Design the piece that carries a magnetic read head beside a linear track. It hangs from the side face of the moving slide. Measure down from the slide's two M3 threads, which are 20 mm apart along the track, and inward from that side face.

- The read head's top is 35.5 mm down. Two M3 screws come up through it, 12 mm inward and 20 mm apart.
- The head's height must be adjustable by 1 mm either way. Its distance from the scale is set by slots in the head itself.
- A bearing block's underside is 28.5 mm down, directly above the head.
- The track's scale begins 24.1 mm inward.
- Two set screws in the slide's face, 12 mm down and 25 mm apart, must stay reachable with a key.
- Head and plug weigh 38 g. A hard stop reaches 220 m/s².

There are only 7 mm between the head's top and the bearing block, and a nut has to fit there too. A folded angle of 2 mm DC01 with clinch nuts does it: sheet and nut together take 3.5 mm, and no spanner is needed above the head.

The upright leg lies on the slide's face. Its two screw holes are upright slots, 5.4 mm long for M3, which give 1 mm of setting up or down. Two 5 mm holes lower in the same leg let the key through to the set screws, so bearing preload can be corrected without losing the head's position.

The other leg turns inward for 20 mm and stops about 4 mm short of the scale. The bracket is 36 mm wide. In a hard stop the head pulls with 0.038 x 220 = 8.4 N, which acts along the upright leg's plane, its stiff direction. Laser and one bend make it, and zinc protects it.

The part in FreeCAD (millimetres):

```python
"""Head bracket."""

import math

import FreeCAD as App
import Part
from FreeCAD import Vector

CLEAR = {2.5: 2.9, 3: 3.4, 4: 4.5, 5: 5.5, 6: 6.6}
CLINCH_HOLE = {3: 4.2, 4: 5.4}
BRACKET_T = 2
BASE_Z = 170
BASE_H = 40
SCALE_H = 32
SCALE_W = 10
SEAT_Z = BASE_Z + BASE_H
UNIT_Y = 43.5
UNIT_TOP = 25
SLIDE_W = 120
SLIDE_Z = SEAT_Z + UNIT_TOP
SLIDE_FACE = SLIDE_W / 2
PRELOAD_YS, PRELOAD_DROP = (-56, -31, 31, 56), 4.5
FACE_SCREW_H = 7.5
HEAD_Y = UNIT_Y
HEAD_L = 36
HEAD_SCREW_X = 48
BRACKET_PAIR = (-10, 10)
HEAD_Z = BASE_Z + SCALE_H
HANGER_Z, HANGER_RISE = SLIDE_Z + FACE_SCREW_H, 6.5  # brackets hang from their screws in the slide's faces
KEY_HOLE, KEY_DROP = 5, FACE_SCREW_H + PRELOAD_DROP  # a key reaches the preload screws through them
HEAD_DROP, HEAD_SET = HANGER_Z - HEAD_Z - SCALE_W / 2, 2
HEAD_PATH = [(-20, -HEAD_DROP), (BRACKET_T, -HEAD_DROP), (BRACKET_T, HANGER_RISE)]


def folded(path, t):
    """The section of a sheet bent once, from level to upright, that lies to the left of path."""
    (x0, z0), (x1, _), (_, z2) = path
    y = -HEAD_L / 2
    cx, cz = x1 - 2 * t, z0 + 2 * t  # centre of the bend
    k = math.sqrt(0.5)

    def bend(r):
        return Part.Arc(
            Vector(cx, y, cz - r), Vector(cx + r * k, y, cz - r * k), Vector(cx + r, y, cz)
        ).toShape()

    outer = Part.makePolygon([
        Vector(x1, y, cz),
        Vector(x1, y, z2),
        Vector(x1 - t, y, z2),
        Vector(x1 - t, y, cz),
    ])
    foot = Part.makePolygon([
        Vector(cx, y, z0 + t),
        Vector(x0, y, z0 + t),
        Vector(x0, y, z0),
        Vector(cx, y, z0),
    ])
    return Part.Face(Part.Wire([bend(2 * t)] + outer.Edges + [bend(t)] + foot.Edges))


def slot(y, length, width):
    """An upright slot through the hanging leg, centred on z = 0."""
    r = width / 2
    h = (length - width) / 2
    a, b = Vector(0, y + r, h), Vector(0, y - r, h)
    c, d = Vector(0, y - r, -h), Vector(0, y + r, -h)
    wire = Part.Wire([
        Part.Arc(a, Vector(0, y, h + r), b).toShape(),
        Part.LineSegment(b, c).toShape(),
        Part.Arc(c, Vector(0, y, -h - r), d).toShape(),
        Part.LineSegment(d, a).toShape(),
    ])
    return Part.Face(wire).extrude(Vector(BRACKET_T, 0, 0))


bracket = folded(HEAD_PATH, BRACKET_T).extrude(Vector(0, HEAD_L, 0))

holes = [slot(y, CLEAR[3] + HEAD_SET, CLEAR[3]) for y in BRACKET_PAIR]
holes += [
    Part.makeCylinder(KEY_HOLE / 2, BRACKET_T, Vector(0, y - HEAD_Y, -KEY_DROP), Vector(1, 0, 0))
    for y in PRELOAD_YS[2:]
]
holes += [
    Part.makeCylinder(CLINCH_HOLE[3] / 2, BRACKET_T, Vector(HEAD_SCREW_X - SLIDE_FACE, y, -HEAD_DROP))
    for y in BRACKET_PAIR
]

result = bracket.cut(holes)
Part.show(result)
```
